On top of a furnace tube's upper cap stand an outlet valve and, above it, a pressure gauge. A hollow stem carries both and leads the gas up to them.

Interfaces, with heights from the cap's top face:

- The cap has a central socket 10 mm across and 3 mm deep, with an 8 mm passage below.
- The valve body's flat underside, at least 20 mm square, is 31 mm up. It has the same socket, with a 4 mm passage above.
- The gauge's centre is 121 mm up. Someone may push it sideways with 50 N.
- Three cap screws stand around the stem on a 52 mm circle. Their heads are 7 mm across, and a hex key must reach them.

Both joints are welded and must hold vacuum. The gas is nitrogen, argon or methane. 150 pieces a year are needed.

The push on the gauge is the stem's main load. At the cap it gives 50 x 121 = 6.1 N m. A stem 19 mm across with a 6 mm bore has a section modulus of 667 mm³, so the stress is 9 MPa. At the upper end, which tapers to 17 mm, the lever is 90 mm and the stress is also below 10 MPa. The welds have less section than the stem: with a throat of 1 mm their moduli are 284 mm³ at the cap and 227 mm³ at the valve, so they see 21 and 20 MPa. 304 yields at about 200 MPa. Stem and welds are thus far stronger than the push needs, yet the stem leaves 13 mm to the screw heads for the key.

I turn it from 304 bar, which welds cleanly to stainless neighbours and suits vacuum. A spigot at each end, 9.9 mm across and 2.5 mm long, centres the joint, and the shoulders set the 31 mm height without a jig. A spigot as long as its socket is deep, 3 mm, could touch first and hold the shoulder off; these end 0.5 mm short of the socket's floor. The 6 mm bore is wider than the valve's passage, so the stem doesn't throttle the pump.

Near the top the stem has a collar of 22 mm, tapering to the valve body.

CAD program (CadQuery, mm):

```python
"""Outlet stem."""

import cadquery as cq

TUBE_L = 600
TUBE_Z = 397
TUBE_END, TUBE_PLAY = 5, 2  # the tube stands on the lower seat, and has room to grow under the upper one
UPPER_FLANGE_Z = TUBE_Z + TUBE_L + TUBE_PLAY + TUBE_END
BOSS_H, SPIGOT_D, SPIGOT_L = 2, 10, 2.5  # a spigot ends 0.5 short of its socket's floor, so that the shoulder seats first
STEM_BORE = 6
OUTLET_Z = 1049.5
OUTLET_BLOCK = (20, 25)
STEM_D = 19
STEM_COLLAR = (22, 10)


length, r, spigot = OUTLET_Z - OUTLET_BLOCK[1] / 2 - UPPER_FLANGE_Z - BOSS_H, STEM_D / 2, SPIGOT_D / 2 - 0.05
collar, step = STEM_COLLAR[0] / 2, length - STEM_COLLAR[1]

result = (
    cq.Workplane("XZ")
    .polyline([(0, -SPIGOT_L), (spigot, -SPIGOT_L), (spigot, 0), (r, 0), (r, step - 1), (collar, step), (collar, length - 2), (r - 1, length),
               (spigot, length), (spigot, length + SPIGOT_L), (0, length + SPIGOT_L)])
    .close()
    .revolve(360, (0, 0), (0, 1))
    .faces(">Z")
    .workplane(origin=(0, 0, 0))
    .hole(STEM_BORE)
)
```
